Posts hold apart the two side plates of a small rotary actuator in a robot's arm.

- The plates' inner faces stand 32 mm apart. The shaft between them has only 0.1 mm of end play, so the posts' lengths must agree closely.
- An M2.5 × 6 screw comes through each plate, with 1.9 mm of plate under its head.
- At the tightest place, a moving belt clamp passes 2.85 mm from the post's axis.
- Some posts also carry a clip-on cover, which will be made to suit their outside.
- The actuators ride on the arm, so weight matters. They work indoors.
- 68 a year, one kind for every place.

The tightest place decides the diameter. With 2.85 mm from axis to clamp, a 6 mm post would be struck; 5 mm leaves 0.35 mm and still has 1.25 mm of wall round an M2.5 thread.

I make it from round 6061-T6 bar, light and easy to thread. Both ends are faced on the lathe, because the 32 mm length sets the shaft's end play. A small chamfer keeps burrs off the plates.

The screw reaches 6 − 1.9 = 4.1 mm into the post. The blind threads are 5 mm deep, so it never bottoms before its head clamps. Keeping the middle solid costs less than drilling through.

CAD program (FreeCAD, mm):

```python
"""Spacer."""

import FreeCAD as App
import Part
from FreeCAD import Vector

PLATE_IN = 16
SPACER_D = 5
SPACER_TAP = 5
PITCH = {2: 0.4, 2.5: 0.45, 3: 0.5, 4: 0.7, 5: 0.8}


def lathe(points):
    """The (radius, z) section of a round piece, ready to revolve about Z."""
    corners = [Vector(r, 0, z) for r, z in points]
    return Part.Face(Part.makePolygon(corners + corners[:1]))


def drilled(d, depth):
    """Section of a blind tapped hole from z = 0 down: thread to depth, then the tap drill's room and point."""
    core, end = (d - PITCH[d]) / 2, depth + 2 * PITCH[d]
    return lathe([(0, 0), (d / 2, 0), (d / 2, -depth), (core, -depth), (core, -end), (0, -end - 0.6 * core)])


def blind_thread(d, depth):
    return drilled(d, depth).revolve(Vector(0, 0, 0), Vector(0, 0, 1), 360)


def facing(origin, way):
    """A place whose Z points along way."""
    return App.Placement(Vector(*origin), App.Rotation(Vector(0, 0, 1), Vector(*way)))


spacer = Part.makeCylinder(SPACER_D / 2, 2 * PLATE_IN, Vector(0, 0, -PLATE_IN))
spacer = spacer.makeChamfer(0.3, [e for e in spacer.Edges if isinstance(e.Curve, Part.Circle)])
for side in (1, -1):
    place = facing((0, 0, side * PLATE_IN), (0, 0, side))
    spacer = spacer.cut(blind_thread(2.5, SPACER_TAP).transformed(place.toMatrix()))

result = spacer
Part.show(result)
```
